Wet fingers lift a pool robot's full filter canister by this part, with up to 50 N. It stands on the canister's roof, which is arched across with a radius of 540 mm. From the axis of a release button, x aft and z from the roof's crown: pilot holes for 4.2 mm screws at (−6, ±45), in conical seats 7.2 mm across; pegs of 4.6 mm at (13, ±30), up to z = 6; filter mesh from x = 18 aft. The button is 23 mm across at its foot, 21 mm at z = 16, and rises to z = 23; its 4 mm arm leaves forward along the centre line to a pin at x = −42.5, z = 2, about which a press turns it by 8°. The closed lid is at z = 45 from x = 25 aft and at 30 by x = −40, but a latch plate hangs down to z = 17.9 ahead of x = −18, and two posts of the lid, 10 mm across, come down to the roof at (−22, ±62). Yearly: 20,000.

The hand needs room that the latch plate denies at the front, so the grip rises toward the tail, over the mesh, where the lid is high. It is a D-shaped loop, 139 mm wide, with 19 to 27 mm for the fingers between grip and roof in the middle, and 16 to 24 mm under the outer fingers at y = ±30. Ahead of it a low tongue surrounds the button with a 24 mm hole and has a slot for the arm. The pressed button swings aft as its top edge dips past the hole's rear edge. A 23 mm hole would leave it only 0.2 mm there, while its pin and the handle's spigots have 0.3 mm of play together: it could catch and leave the roof unlatched. The 24 mm hole leaves 0.7 mm.

ABS is moulded in a two-plate mould. The loop is hollow from below with 2.2 mm walls, which avoids sinks and lets it drain; its upper edges are rounded by 4 mm for the hand. The fingers lift by the walls' lower rims, where square edges with the mould's flash on them could cut wet skin. So both edges of these rims are rounded by 1 mm, and the mould parts on the upright wall, at the upper end of the outer rounds; its core forms the whole rim.

Two ribbed lugs beside the tongue take the screws. With 50 N at x = 50 the handle tips about the lugs' front edge at −30, and the screws hold 50 × 80/24 = 167 N, or 83 N each. Spigots in the conical seats take the side load, and the pegs stand in the hollow front bar.

The part in CadQuery (millimetres):

```python
"""Canister handle, in the robot's coordinates: the button's axis is at x = -78 and the roof's crown at z = 227."""

import math
import cadquery as cq

DRAFT = 1
CLEAR = 4.6
LATCH_W = 4
ROOF_Z, ROOF_R = 227, 540
ROOF_FRONT = -59.5
HANDLE = ((-17, 0), (-17.5, 20), (-19, 39), (-22, 53), (-27, 61.5), (-35, 66), (-47, 68.5), (-70, 69.5))  # X, Y
HAND_HOLE = ((-38, 0), (-38.5, 18), (-40, 31), (-43.5, 39.5), (-50, 43.5), (ROOF_FRONT, 45.5))
HANDLE_Z, HANDLE_RISE, HANDLE_ARCH, HANDLE_T, HANDLE_EDGE, HANDLE_WALL = 264, 20, 160, 9.5, 4, 2.2  # top of the grip, its slope and its radius across; depth, edge radius and wall
HANDLE_RIM = 1  # radius on both edges of the grip's lower rims, by which the fingers lift
HOOD_X, HOOD_Y, HOOD_Z, HOOD_RISE = -108, 20.5, 245.5, 7  # the tongue round the button: its front, half width, height at the loop and slope
FOOT_Z, FOOT_RIBS, FOOT_RIB_Z, HANDLE_SCREW = 228.5, (28, 39, 51), 234, (-84, 45)  # the two lugs that the handle is screwed down by
BUTTON_X = -78
BUTTON_D = 21


def slope(degrees):
    return math.tan(math.radians(degrees))


def oblong(x0, x1, y0, y1):
    return [(x0, y0), (x1, y0), (x1, y1), (x0, y1)]


def rounded_oblong(corners, r):
    """A closed wire through the corners of an oblong, each rounded by r."""
    following = corners[1:] + corners[:1]
    ways = [(q - p).normalized() for p, q in zip(corners, following)]
    edges = []
    for p, q, a, b in zip(corners, following, ways, ways[1:] + ways[:1]):
        edges.append(cq.Edge.makeLine(p + a * r, q - a * r))
        edges.append(cq.Edge.makeThreePointArc(q - a * r, q + (b - a) * (r * (1 - math.sqrt(0.5))), q + b * r))
    return cq.Wire.assembleEdges(edges)


def rounded_loop(points, steps, r):
    """A closed wire of a spline, symmetrical about the X axis, and the straight line across its ends, with both corners rounded by r."""
    spline = cq.Edge.makeSpline(points, parameters=steps)
    line_x, length = points[-1].x, steps[-1]

    def centre(t):
        way = spline.tangentAt(t, mode="parameter")
        return spline.positionAt(t, mode="parameter") + cq.Vector(-way.y, way.x, 0) * r

    # where the spline meets the round: its centre is r from the line too
    low, high = length / 2, length
    for _ in range(60):
        t = (low + high) / 2
        if centre(t).x > line_x + r:
            low = t
        else:
            high = t

    c = centre(t)
    start, end = (spline.positionAt(u, mode="parameter") for u in (length - t, t))
    on_line = cq.Vector(line_x, c.y, c.z)
    middle = c + ((end - c) + (on_line - c)).normalized() * r
    opposite = lambda p: cq.Vector(p.x, -p.y, p.z)
    return cq.Wire.assembleEdges(
        [
            spline.trim(length - t, t),
            cq.Edge.makeThreePointArc(end, middle, on_line),
            cq.Edge.makeLine(on_line, opposite(on_line)),
            cq.Edge.makeThreePointArc(opposite(on_line), opposite(middle), start),
        ]
    )


def outline(points, z, grow=0, r=0, curved=False):
    """A closed wire at height z: lines join the points, or a spline that a line closes. It is grown outward, and its corners are rounded by r."""
    flat = [cq.Vector(*p) for p in points]
    turn = math.copysign(1, sum(a.cross(b).z for a, b in zip(flat, flat[1:] + flat[:1])))
    out = [(b - a).normalized().cross(cq.Vector(0, 0, turn)) for a, b in zip(flat[-1:] + flat[:-1], flat)]
    grown = [p + (a + b) * (grow / (1 + a.dot(b))) + cq.Vector(0, 0, z) for p, a, b in zip(flat, out, out[1:] + out[:1])]
    if curved:
        steps = [sum(math.dist(a, b) for a, b in zip(points[:k], points[1:])) for k in range(len(points))]
        return rounded_loop(grown, steps, r)
    return rounded_oblong(grown, r) if r else cq.Wire.makePolygon(grown, close=True)


def prism(points, z0, z1, draft, grow=0, r=0, true_at=None, curved=False):
    """An outline drawn from z0 to z1, widening by the draft toward z1; it has its own size at true_at, or else at z0."""
    widen = lambda z: slope(draft) * (z - (z0 if true_at is None else true_at)) * math.copysign(1, z1 - z0)
    wires = [outline(points, z, grow + widen(z), r, curved) for z in (z0, z1)]
    return cq.Workplane(obj=cq.Solid.makeLoft(wires, True))


def across(points, y):
    """A side profile (X, Z) drawn from -y to y."""
    return cq.Workplane("XZ", origin=(0, y, 0)).polyline(points).close().extrude(2 * y)


def barrel(axis, r):
    """A long cylinder about a plane's normal."""
    return cq.Workplane(axis).workplane(offset=-150).circle(r).extrude(250)


def roof():
    return barrel(cq.Plane((0, 0, ROOF_Z - ROOF_R), (0, 0, -1), (1, 0, 0)), ROOF_R)


def roof_top(y):
    return ROOF_Z - ROOF_R + math.sqrt(ROOF_R**2 - y**2)


def crown_plane(x, z, rise):
    """The axis of a surface that is arched across and rises toward the tail through (x, z)."""
    c, h = math.cos(math.radians(rise)), math.sin(math.radians(rise))
    return cq.Plane((x + HANDLE_ARCH * h, 0, z - HANDLE_ARCH * c), (h, 0, -c), (c, 0, h))


def crowned(plan, axis, inset, edge):
    """An upright body under such a surface, with its upper edges rounded."""
    return plan.intersect(barrel(axis, HANDLE_ARCH - inset)).faces(">Z").edges().fillet(edge - inset)


def grip_axis():
    return crown_plane(HANDLE[0][0], HANDLE_Z, HANDLE_RISE)


def handle_body(inset=0):
    """The D-shaped loop and the tongue ahead of it, from below the roof."""
    shape = lambda half: [(x, -y) for x, y in reversed(half[1:])] + list(half)
    foot = ROOF_Z - 15 - inset
    loop = prism(shape(HANDLE), foot, HANDLE_Z + 2, -DRAFT, -inset, 6 - inset, true_at=HOOD_Z, curved=True).cut(
        prism(shape(HAND_HOLE), foot - 1, HANDLE_Z + 3, DRAFT, inset, 4 + inset, true_at=HOOD_Z, curved=True)
    )
    hood = prism(oblong(HOOD_X, HANDLE[-1][0] + 6 + inset, -HOOD_Y, HOOD_Y), foot, HANDLE_Z, -DRAFT, -inset, 5.5 - inset, true_at=ROOF_Z)
    return crowned(loop, grip_axis(), inset, HANDLE_EDGE).union(
        crowned(hood, crown_plane(HANDLE[-1][0], HOOD_Z, HOOD_RISE), inset, HANDLE_EDGE - 0.5)
    )


def finger_room():
    """The fingers' room between the roof and the grip, whose lower rims it rounds. The mould parts at the upper end of the outer rounds."""
    axis, rim = grip_axis(), HANDLE_ARCH - HANDLE_T
    behind = across([(ROOF_FRONT - 1, ROOF_Z - 15), (ROOF_FRONT + 25, HANDLE_Z + 10), (60, HANDLE_Z + 40), (60, ROOF_Z - 15)], 120)

    def at_rim(edge):
        middle = edge.positionAt(0.5)
        p = axis.toLocalCoords(middle)
        return abs(math.hypot(p.x, p.y) - rim) < 0.01 and middle.x > ROOF_FRONT + 10

    grip = (
        handle_body(-0.05)
        .cut(handle_body(HANDLE_WALL + 0.05))  # a hair thicker than the walls, so that only their rims are trimmed
        .cut(barrel(axis, rim))
        .intersect(behind)
        .edges()
        .filter(at_rim)
        .fillet(HANDLE_RIM)
    )
    return barrel(axis, rim + 2).intersect(behind).cut(grip)  # the webs inside the grip end 2 above its rims


def handle_lug(s):
    """A foot beside the tongue, with three ribs."""
    root, x, seat = HANDLE[-1][0] + 1, HANDLE_SCREW[0], roof_top(HANDLE_SCREW[1])
    lug = prism(oblong(HOOD_X, root + 4, s * (HOOD_Y - 6), s * (FOOT_RIBS[-1] + 2)), ROOF_Z - 6, FOOT_Z, -DRAFT, r=4, true_at=seat)
    web = across([(HOOD_X + 4, FOOT_Z - 1), (root + 2, FOOT_Z - 1), (root + 2, FOOT_RIB_Z), (x - 3, FOOT_RIB_Z), (HOOD_X + 4, FOOT_Z + 1)], 60)
    for at in FOOT_RIBS:
        lug = lug.union(web.intersect(prism(oblong(HOOD_X, root + 4, s * at - 1, s * at + 1), FOOT_Z - 1, FOOT_RIB_Z, -DRAFT)))
    return lug


def catch_slot():
    """In the tongue's front wall."""
    return prism(oblong(HOOD_X - 2, HOOD_X + 5, -LATCH_W / 2 - 0.6, LATCH_W / 2 + 0.6), HOOD_Z - 7.5, ROOF_Z - 1, 4)


def make_canister_handle():
    """A rounded D-loop, hollow from below, that rises toward the tail over the mesh. The catch's button stands in its tongue, between two lugs."""
    (x, y), seat, front = HANDLE_SCREW, roof_top(HANDLE_SCREW[1]), HANDLE[-1][0]
    hollow = handle_body(HANDLE_WALL)
    for at in FOOT_RIBS[1:]:
        for s in (-1, 1):
            end = ROOF_FRONT if at < FOOT_RIBS[-1] else ROOF_FRONT + 22
            hollow = hollow.cut(prism(oblong(front, end, s * at - 0.6, s * at + 0.6), ROOF_Z - 20, HANDLE_Z, 0.5, true_at=ROOF_Z))

    button_hole = cq.Workplane("XY", origin=(BUTTON_X, 0, HOOD_Z - 8)).circle((BUTTON_D + 3) / 2).extrude(HANDLE_Z - HOOD_Z + 8)  # the pressed button swings aft in its hole
    handle = (
        handle_body()
        .union(handle_lug(-1))
        .union(handle_lug(1))
        .cut(hollow)
        .cut(roof())
        .cut(finger_room())
        .cut(catch_slot())
        .cut(button_hole)
    )

    # each lug's spigot sits in the roof, round the screw
    for s in (-1, 1):
        handle = handle.union(cq.Workplane(obj=cq.Solid.makeCone(6.9 / 2, 6.9 / 2 + slope(10) * 2.2, 2.2, cq.Vector(x, s * y, seat - 1.2))))
    screws = cq.Workplane("XY", origin=(0, 0, seat - 2)).pushPoints([(x, -y), (x, y)]).circle(CLEAR / 2).extrude(FOOT_Z + 1 - (seat - 2))
    return handle.cut(screws)


result = make_canister_handle()
```
